Joins a large belt pulley to two one-way clutches on a helicopter's mast. Heights are from the lower clutch's underside.

- Clutches: two, stacked, 62 mm outside and 32 mm high together. Their outer rings reach in to 52 mm diameter; what lies inside that may turn separately. Each has an outside keyway for one 6 x 6 x 32 mm key, sunk 2 mm.
- Pulley: a 6 mm web with its underside at 10 mm, an 80 mm bore, and six clearance holes for M6 at 50 mm radius.
- Above: a sensor wheel of 62 mm radius, its underside at 35.5 mm, which turns separately when the rotor overruns.
- Torque: 185 N m at overload, with about 1 kN of belt pull.
- Five a year.

Everything here must run true to one axis, so the hub is turned from 7075 bar.

The bore is 61.95 mm, a press fit on the clutches. A lip at the top, open to 56 mm, stops them by their outer rings only. The hub ends at 34 mm, which leaves 1.5 mm under the sensor wheel.

The press fit is not trusted with the torque. A keyway is broached right through, to 35.2 mm from the axis, and about 4.6 mm of wall remains behind it. At 185 N m the key carries 6.0 kN. The keyway is open at both ends, so the key is set in retaining compound; loose, it could drop out or rise into the sensor wheel.

A flange of 114 mm, 8 mm thick, takes the pulley on its upper face, and a 79.95 mm spigot centres it. Six M6 threads in the flange share 185 / 0.05 = 3.7 kN, about 620 N each.

CAD program (build123d, mm):

```python
"""Pulley hub."""

import math
from functools import cache
from build123d import *

LEAD_IN = 0.5
PULLEY_Z = 343
PULLEY_BOSS = 80
PULLEY_BOLTS = 50
PULLEY_HOLES = 112
MAST_D = 30
CLUTCH = (MAST_D, 62, 16)
CLUTCH_Z = 333
CLUTCH_KEY = (32, 6, 6, 2)
CUT = Mode.SUBTRACT


def sin(angle):
    return math.sin(math.radians(angle))


def cos(angle):
    return math.cos(math.radians(angle))


def polar(r, angle):
    return r * cos(angle), r * sin(angle)


def chamfered(profile):
    """Corners (diameter, z) or (diameter, z, chamfer) of a turned section as points (radius, z)."""
    corners, points = [Vector(p[0] / 2, p[1]) for p in profile], []
    for k, corner in enumerate(corners):
        near = (corners[k - 1], corners[(k + 1) % len(corners)])
        points += [corner + (other - corner).normalized() * profile[k][2] for other in near] if len(profile[k]) > 2 else [corner]
    return [(p.X, p.Y) for p in points]


def half_section(profile):
    with BuildSketch(Plane.XZ) as section:
        with BuildLine():
            Polyline(chamfered(profile), close=True)
        make_face()
    return section.sketch


PULLEY_HUB = [(CLUTCH[1] - 0.05, 0, LEAD_IN), (PULLEY_BOSS - 0.05, 0, LEAD_IN), (PULLEY_BOSS - 0.05, 2), (114, 2, LEAD_IN), (114, PULLEY_Z - CLUTCH_Z, LEAD_IN), (PULLEY_BOSS - 0.05, PULLEY_Z - CLUTCH_Z),
              (PULLEY_BOSS - 0.05, 2 * CLUTCH[2] + 2, 1), (56, 2 * CLUTCH[2] + 2, 0.3), (56, 2 * CLUTCH[2]), (CLUTCH[1] - 0.05, 2 * CLUTCH[2])]
HUB_KEYWAY = CLUTCH[1] / 2 + CLUTCH_KEY[2] - CLUTCH_KEY[3] + 0.2
PULLEY_SCREWS, PULLEY_WINDOWS = [[polar(r, a) for a in range(first, 360, 60)] for r, first in ((PULLEY_BOLTS, 0), (PULLEY_HOLES, 30))]


@cache
def make_pulley_hub():
    with BuildPart() as hub:
        revolve(half_section(PULLEY_HUB), Axis.Z)
        Box(HUB_KEYWAY, CLUTCH_KEY[1], 2 * CLUTCH[2] + 2, align=(Align.MIN, Align.CENTER, Align.MIN), mode=CUT)
        with Locations(PULLEY_SCREWS):
            Hole(6 / 2)
    return hub.part


result = make_pulley_hub()
```
